This link of a robot's spine joins a bending joint to a twisting joint. Both must stop at 20° either way.

Datum: the bending axis, with z along the spine.
- **Bending end:** a fork 18 mm wide inside, its floor 12 mm from the axis and its cheeks rounded to 11 mm. The 6 mm pin runs in two flanged bushes, 8 mm in outer diameter, with flanges 0.9 mm thick. Leave 0.2 mm of side play.
- **Twisting end:** the end face is at z = −42. A 12 mm shaft enters there in a bush of 14 mm outer diameter that reaches 16 mm in. A cross pin, 30 mm long, goes through the shaft at z = −21.5 and turns with it; outside the shaft it is 8 mm thick. With the spine untwisted it lies parallel to the bending axis. The shaft ends 6 mm beyond the pin's centre, at z = −15.5.
- **End face:** on one of the robot's two links a 4 mm plate that takes spring hooks lies on it, with screw holes for M3 on a 20 mm square. Both links should be the same piece.

Bending moments reach 12 N m. Four links a year.

Both stops can be cut into the link itself, which saves separate parts. At the fork, a round nose of 11.7 mm radius clears the floor by 0.3 mm. Two ears beside it meet the floor at 20°. They touch 9 mm from the centre, so 12 N m presses with 1.3 kN, spread over the tongue's 16 mm width.

That width is the fork's 18 mm less two flanges and the play. From 15 mm below the axis the link grows to a 26 mm square, clear of the cheeks. The square leaves 6 mm of wall round the bush and room for four M3 threads in the corners.

The cross pin runs in a slot right through the body, 18 mm long and 8.2 mm high. Its ends stop the twist at 20°, and its sides keep the shaft from pulling out.

I mill it from 6061 in three set-ups.

CAD program (CadQuery, mm):

```python
"""Vertebra."""

import math
import cadquery as cq

TRUNK_RANGE = 20
CORE = {3: 2.5, 4: 3.3, 6: 5}
BUSH_D = 8
LEAD_IN = 0.3
LUG_W = 16
SPINE_W = 26
SPINE_FLOOR = 12
TRUNK_EAR = 9
VERTEBRA_L = 42
VERTEBRA_NECK = 15
JOURNAL_D = 12
YAW_BUSH_D = 14
YAW_BUSH_L = 17
YAW_PIN_D = 8
YAW_PIN_AT = 21.5
YAW_PIN_PLAY = 0.2
YAW_PIN_TIP = 6
HANGER_SCREW = 10


def sin(degrees):
    return math.sin(math.radians(degrees))


def cos(degrees):
    return math.cos(math.radians(degrees))


def polar(r, degrees):
    return (r * cos(degrees), r * sin(degrees))


def drill_tool(*line):
    """A drill's half profile, in radius and depth, turned about Z."""
    return cq.Workplane("XZ").polyline(line).close().revolve(360, (0, 0, 0), (0, 1, 0))


def vertebra_outline():
    """A lug's round nose between two ears, which meet the fork's floor at the ends of the range."""
    half = SPINE_W / 2
    r = SPINE_FLOOR - 0.3
    ear_x = SPINE_FLOOR * sin(TRUNK_RANGE) + TRUNK_EAR * cos(TRUNK_RANGE)
    ear_z = SPINE_FLOOR * cos(TRUNK_RANGE) - TRUNK_EAR * sin(TRUNK_RANGE)
    return (
        cq.Workplane("XZ")
        .moveTo(ear_x, ear_z)
        .lineTo(*polar(r, 90 - TRUNK_RANGE))
        .threePointArc((0, r), polar(r, 90 + TRUNK_RANGE))
        .lineTo(-ear_x, ear_z)
        .lineTo(-half, -4)
        .lineTo(-half, -VERTEBRA_L)
        .lineTo(half, -VERTEBRA_L)
        .lineTo(half, -4)
        .close()
    )


def yaw_slot():
    """The journal's cross pin meets its ends."""
    length = round((SPINE_W * sin(TRUNK_RANGE) + YAW_PIN_D) / cos(TRUNK_RANGE), 1)
    return cq.Workplane("XZ").center(0, -YAW_PIN_AT).slot2D(length, YAW_PIN_D + YAW_PIN_PLAY)


def yaw_bore():
    """The journal's bore, with the reamed seat of its bush at the mouth."""
    bush_r = YAW_BUSH_D / 2
    r = (JOURNAL_D + 0.5) / 2
    seat = YAW_BUSH_L + 1
    depth = VERTEBRA_L - YAW_PIN_AT + YAW_PIN_TIP
    return drill_tool(
        (0, 0),
        (bush_r + LEAD_IN, 0),
        (bush_r, LEAD_IN),
        (bush_r, seat),
        (r, seat + 0.6 * (bush_r - r)),
        (r, depth),
        (0, depth + 0.6 * r),
    ).translate((0, 0, -VERTEBRA_L))


def hanger_screw_holes(size=3, thread=7):
    r = CORE[size] / 2
    depth = thread + size * 0.6
    tool = drill_tool(
        (0, 0),
        (size / 2, 0),
        (size / 2, thread),
        (r, thread),
        (r, depth),
        (0, depth + 0.6 * r),
    ).val()
    return (
        cq.Workplane("XY", origin=(0, 0, -VERTEBRA_L))
        .rarray(2 * HANGER_SCREW, 2 * HANGER_SCREW, 2, 2)
        .eachpoint(lambda loc: tool.moved(loc))
    )


link = vertebra_outline().extrude(SPINE_W / 2, both=True)

beside_lug = (
    cq.Workplane("XY", origin=(0, 0, -VERTEBRA_NECK))
    .pushPoints([(0, k * (LUG_W + SPINE_W) / 2) for k in (-1, 1)])
    .rect(2 * SPINE_W, SPINE_W)
    .extrude(VERTEBRA_L)
)
link = link.cut(beside_lug)
link = link.cut(yaw_slot().extrude(SPINE_W, both=True))

link = link.copyWorkplane(cq.Workplane("ZX", origin=(0, LUG_W / 2, 0))).cskHole(
    BUSH_D, BUSH_D + 2 * LEAD_IN, 90, depth=LUG_W + 1
)
link = link.cut(yaw_bore()).cut(hanger_screw_holes())

result = link
```
